A lagged vacuum chamber still gives off heat through its jacket, and the painted cover above it must stay touchable. Put something between them that sends the heat back.

The jacket is a cylinder 116 mm in diameter, lying level with its axis 64 mm above a steel shelf. The cover's underside is 133.5 mm above the shelf. Take the datum on the shelf, under the axis. The shelf has four M3 nuts, 80 mm apart along the axis and 140 mm across, centred on the datum. From 49 mm along, toward the door, the jacket widens into a brim that must stay free. The shelf is 154 mm wide.

Your part goes in from above after the chamber is in place, and its screws are driven from above. Air moves gently round it. 40 a year.

Bare aluminium radiates and absorbs little, so it needs neither paint nor coating. I use 1.5 mm 5052, laser cut and bent into an arch that drops over the jacket.

Inside, the arch is 121 mm wide and 125.5 mm high. That leaves 2.5 mm of air at each side of the jacket and 3.5 mm above it, so no metal carries heat across. Another 6.5 mm separates its top from the cover. The upper edges are rolled to 40 mm outside.

The feet turn outward. The arch can then pass the jacket on its way down, and a driver reaches the screws beside the walls. They span 151 mm, within the shelf, and have 3.8 mm holes, since holes across several bends won't meet four M3 nuts exactly.

It is 94 mm long, and ends 2 mm short of the brim.

The part in OpenSCAD (millimetres):

```openscad
// Reflector.

$fn = 180;
eps = 0.01;

WIDE_3 = 3.8;  // clearance holes that meet their nut across a bend
SHEET = 1.5;
BEND = 1.5;
FOLD = SHEET + BEND;
REFLECTOR = [94, 124, 127];
REFLECTOR_ARCH = 40;
REFLECTOR_SCREWS = [80, 140];

long = REFLECTOR[0];
wide = REFLECTOR[1];
high = REFLECTOR[2];

leg = 12;
corner = 2;
top = wide / 2 - REFLECTOR_ARCH;
foot = wide / 2 - SHEET;
reach = foot + FOLD + leg;

function arc(centre, radius, start, end, steps = $fn / 4) =
    [for (i = [0:steps])
        let (a = start + (end - start) * i / steps)
        centre + radius * [cos(a), sin(a)]];

// Half of the bent sheet, seen along its length.
module half_profile() {
    arch_centre = [top, high - REFLECTOR_ARCH];
    bend_centre = [foot + FOLD, FOLD];
    polygon(concat(
        [[-eps, high]],
        arc(arch_centre, REFLECTOR_ARCH, 90, 0),
        arc(bend_centre, BEND, 180, 270),
        [[reach + eps, SHEET], [reach + eps, 0]],
        arc(bend_centre, FOLD, 270, 180),
        arc(arch_centre, REFLECTOR_ARCH - SHEET, 0, 90),
        [[-eps, high - SHEET]]
    ));
}

module bent_sheet() {
    rotate([90, 0, 90])
        linear_extrude(long + 2 * eps, center = true)
            for (side = [0, 1])
                mirror([side, 0]) half_profile();
}

// The plan rounds the free corners of the feet.
module plan() {
    translate([0, 0, -1])
        linear_extrude(high + 2)
            offset(r = corner) offset(delta = -corner)
                square([long, 2 * reach], center = true);
}

difference() {
    intersection() {
        bent_sheet();
        plan();
    }
    for (u = [-1, 1], v = [-1, 1])
        translate([u * REFLECTOR_SCREWS[0] / 2, v * REFLECTOR_SCREWS[1] / 2, -eps])
            cylinder(d = WIDE_3, h = SHEET + 2 * eps);
}
```
